The landing gear of a 25 kg drone has pairs of parallel legs, 20 mm tubes 108 mm apart, tied near the ground by a 14 mm tube at right angles to them. This fitting joins the two. The leg runs through unbroken, with a 3.4 mm cross hole where the tubes' axes meet. The smaller tube ends 12 mm from the leg's axis and has its cross hole at 23 mm; both holes are square to the plane of the tubes. A hard landing on one side pushes the small tube sideways with up to 140 N at each fitting. It works in mud, wet crops and spray, and 4,000 are needed a year.

At 4,000 a year a moulded fitting is cheap, and glass-filled nylon doesn't rust in mud or spray. I mould it with three core pins: two meet in the middle of the leg's bore, and one forms the branch.

Walls are 3 mm, so the run is 26 mm across and the branch 20. The run is 30 mm long. The branch reaches 32 mm from the leg's axis and holds 20 mm of tube. The bores are 0.2 mm over the tubes at their tight ends and open by 0.55 degrees, so that the pins draw.

If the tube's ends are held stiffly, 140 N at each fitting bends the branch with about 4 N m. Its section modulus is 586 mm³, so that is under 7 MPa. An M3 bolt through each tube locks it, with a flat seat under head and nut on the round outside.

The model, in CadQuery:

```python
"""Brace tee."""

import math
import cadquery as cq

M3_CLEAR = 3.4
LEG_D = 20
SKID_D = 14
SOCKET_PLAY = 0.2
FITTING_WALL, TEE_RUN, TEE_BRANCH, TEE_BOLT = 3, 30, 32, 23


def tan(angle):
    return math.tan(math.radians(angle))


def cone(start, way, length, d, draft):
    """A round bar from a point along a unit direction; it narrows toward the end by the draft."""
    return cq.Solid.makeCone(d / 2, d / 2 - length * tan(draft), length, cq.Vector(*start), cq.Vector(*way))


TEE_SEAT = {d: d / 2 + 2 for d in (SKID_D, LEG_D)}  # from the axis of a tee's run to the floor of its branch


def bolt_seat(d):
    """From a tube's axis to the flat under its cross bolt's head or nut."""
    return d / 2 + FITTING_WALL - 0.5


def cross_hole(x, d):
    """A cross bolt's hole through a fitting on a tube of diameter d, with a flat seat at each end."""
    hole = cq.Workplane("XZ").center(x, 0).circle(M3_CLEAR / 2).extrude(d, both=True)
    for side in (-1, 1):
        hole = hole.union(cq.Workplane(obj=cone((x, side * bolt_seat(d), 0), (0, side, 0), 1, 7.6, -10)))
    return hole


run = LEG_D
branch = SKID_D

r, root = branch / 2 + FITTING_WALL, min(run, branch) / 2 + FITTING_WALL - 1
branch_body = (
    cq.Workplane("XY")
    .polyline([
        (0, 0), (0, root), (4, root), (TEE_SEAT[run] + 1.5, r),
        (TEE_BRANCH - 1, r), (TEE_BRANCH, r - 1), (TEE_BRANCH, 0),
    ])
    .close()
    .revolve(360, (0, 0, 0), (1, 0, 0))
)

result = (
    cq.Workplane("XY")
    .circle(run / 2 + FITTING_WALL)
    .extrude(TEE_RUN / 2, both=True)
    .union(branch_body)
)
for side in (-1, 1):
    result = result.cut(cq.Workplane(obj=cone((0, 0, 0), (0, 0, side), TEE_RUN / 2, run + SOCKET_PLAY, -0.55)))
result = (
    result
    .cut(cq.Workplane(obj=cone((TEE_SEAT[run], 0, 0), (1, 0, 0), TEE_BRANCH - TEE_SEAT[run], branch + SOCKET_PLAY, -0.55)))
    .cut(cross_hole(0, run))
    .cut(cross_hole(TEE_BOLT, branch))
)
```
